A finger has to reach a small switch inside a toy's body, and this part passes the push on. Measure from the flat inner face of the wall, along the hole's axis.

The hole is 3.64 mm across and the wall 1.8 mm thick; half of the hole is in each of two shells that close on it. The switch's plunger waits 2.45 mm inside the face. It is 2 mm wide and 1.2 mm high, its middle lies 0.65 mm above the axis, and it moves 0.2 mm at 1.6 N. A circuit board's edge lies 2.5 mm inside the face, with its top 1 mm below the axis. The button mustn't fall out, hold the switch down or rattle much. Quantity: 100,000 a year.

The shells close round the hole, so the button can be one ABS moulding that is laid in and trapped, with no clip or spring; the switch returns it.

A 5 mm flange, 1.05 mm thick, bears on the inner face and overlaps the hole by nearly 0.7 mm all round. The 3.4 mm shank has 0.12 mm of play a side. It is 3 mm long, so it stands 1.2 mm proud of the wall and still 0.7 mm when pressed. Its outer edge is rounded by 0.6 mm for the finger.

Inside, a stem reaches 2.15 mm from the face, 0.3 mm short of the plunger, so the switch is free at rest. With the switch's 0.2 mm the whole stroke is 0.5 mm. The stem is only 1.6 mm across, to pass 0.2 mm over the board; it still covers the lower 0.75 mm of the plunger.

CAD program (CadQuery, mm):

```python
"""Power button. Along z from the seat of its flange, which lies inside the shells."""

import cadquery as cq

FLAT_WALL = 1.05
BUTTON_D = 3.4
BUTTON_SEAT = -18.5
BUTTON_PLAY = 0.3
SWITCH_X = -14
SWITCH_TIP = 2.05

push = SWITCH_X - SWITCH_TIP - BUTTON_SEAT - BUTTON_PLAY
button = (
    cq.Workplane("XZ")
    .polyline([
        (0, -push),
        (0.8, -push),
        (0.85, -FLAT_WALL),
        (2.45, -FLAT_WALL),
        (2.5, 0),
        (BUTTON_D / 2, 0),
        (BUTTON_D / 2 - 0.05, 3),
        (0, 3),
    ])
    .close()
    .revolve(360, (0, 0, 0), (0, 1, 0))
    .faces(">Z")
    .edges()
    .fillet(0.6)
)

result = button
```
